- Holds one of a fuse's two grip lugs in the hinged carrier of a fuse switch, so that a fuse can be slid in and out without tools.
- Datum: lug's middle, Y up; Z forward from the busbars.
- Lug: neck 6 mm wide; head 20 to 23 mm wide, with its back at Z 98 and its front at up to Z 109. It enters above the holder and slides down to Y 0.
- Load: when the switch opens, a dry blade drags the fuse back with 2 x 105 x 0.3 = 63 N. The lower blade leaves its jaw last and pulls 61 mm below the fuse's middle, while the lugs sit 32.25 mm above and below that. The lower lug then takes 63 x (61 + 32.25) / 64.5 = 91 N.
- Carrier: opening 30.3 x 16.4 mm, with a seat 33.8 mm wide round it at Z 126. The holder drops in from the front, and a window then keeps it there. Ribs on the window reach in between the legs to Z 122, less than 0.3 mm clear of them, and keep them from closing.
- A carrier rib, 4.4 mm wide on X 0, crosses the opening from Y −4.3 upward, in front of the lug.
- 120,000 a year, six per switch.

The lug has to slide in from above yet be held against a pull to the rear. A U-shaped strip does both: its floor lies behind the lug's head, and a slot 6.5 mm wide, open at the top, lets the 6 mm neck down. Two tabs at the front rest on the carrier's seat and take the pull.

The slot runs down to Y −4.5. The lug does not need that depth, but the carrier's rib does, since the floor must pass over it when the holder drops in.

The legs stand 26 mm apart inside, which takes heads 23 mm wide. The floor is flat over 22 mm between the bend radii, so the widest heads ride 0.06 mm up on these, which does no harm. The strip is 0.5 mm thick and 16 mm wide. If the 91 N bears right at the slot's edges, and the window's ribs keep the legs from closing, the floor sees 45.5 x 10 / 0.67 = 680 MPa. Mild steel would bend, so it is hard 301 strip, which yields at some 965 MPa and needs no plating. A progressive die slots it and makes the four bends with 2 mm inside radii.

CAD program (OpenSCAD, mm):

```openscad
// Fuse holder.

$fn = 96;

BLADE_Z = 38;
LUG_Z = BLADE_Z + 60;
TRAY_Z = 127;
CLIP_T = 0.5;
CLIP_H = 16;
CLIP_Z = TRAY_Z - 1;
HOLDER_X = 13.25;
TAB_X = 16.7;
HOLDER_SLOT = 6.5;
HOLDER_END = -4.5;

function unit(v) = v / norm(v);
function left(v) = [-v.y, v.x];

// Arc around the corner p between directions u and v, at distance s to the left of the centre line
function bend(p, u, v, r, s) =
    let (
        a = atan2(cross(u, v), u * v),
        side = sign(a),
        n = left(u),
        c = p - u * r * tan(abs(a) / 2) + n * side * r,
        steps = ceil($fn * abs(a) / 360)
    )
    [for (k = [0 : steps])
        let (b = a * k / steps)
        c - side * (r - side * s) * (n * cos(b) - u * sin(b))];

// One edge of a strip, at distance s to the left of its centre line
function edge(path, r, s) =
    let (
        last = len(path) - 1,
        dirs = [for (i = [0 : last - 1]) unit(path[i + 1] - path[i])]
    )
    concat(
        [path[0] + s * left(dirs[0])],
        [for (i = [1 : last - 1]) each bend(path[i], dirs[i - 1], dirs[i], r, s)],
        [path[last] + s * left(dirs[last - 1])]
    );

function reverse(list) = [for (i = [len(list) - 1 : -1 : 0]) list[i]];

// A rectangular rib or pocket.
module pad(x0, x1, y0, y1, z0, z1) {
    translate([x0, y0, z0])
        cube([x1 - x0, y1 - y0, z1 - z0]);
}

// Bent strip along a centre line in XZ, with an inner bend radius.
module strip(path, t, radius, width) {
    r = radius + t / 2;
    rotate([90, 0, 0])
        linear_extrude(height = width, center = true)
            polygon(concat(edge(path, r, t / 2), reverse(edge(path, r, -t / 2))));
}

HOLDER_LEG = [
    [HOLDER_X, LUG_Z - CLIP_T / 2],
    [HOLDER_X, CLIP_Z + CLIP_T / 2],
    [TAB_X, CLIP_Z + CLIP_T / 2]
];
HOLDER_PATH = concat([for (p = reverse(HOLDER_LEG)) [-p.x, p.y]], HOLDER_LEG);

difference() {
    strip(HOLDER_PATH, CLIP_T, 4 * CLIP_T, CLIP_H);
    pad(-HOLDER_SLOT / 2, HOLDER_SLOT / 2, HOLDER_END, CLIP_H, LUG_Z - 1, LUG_Z + 1);
}
```
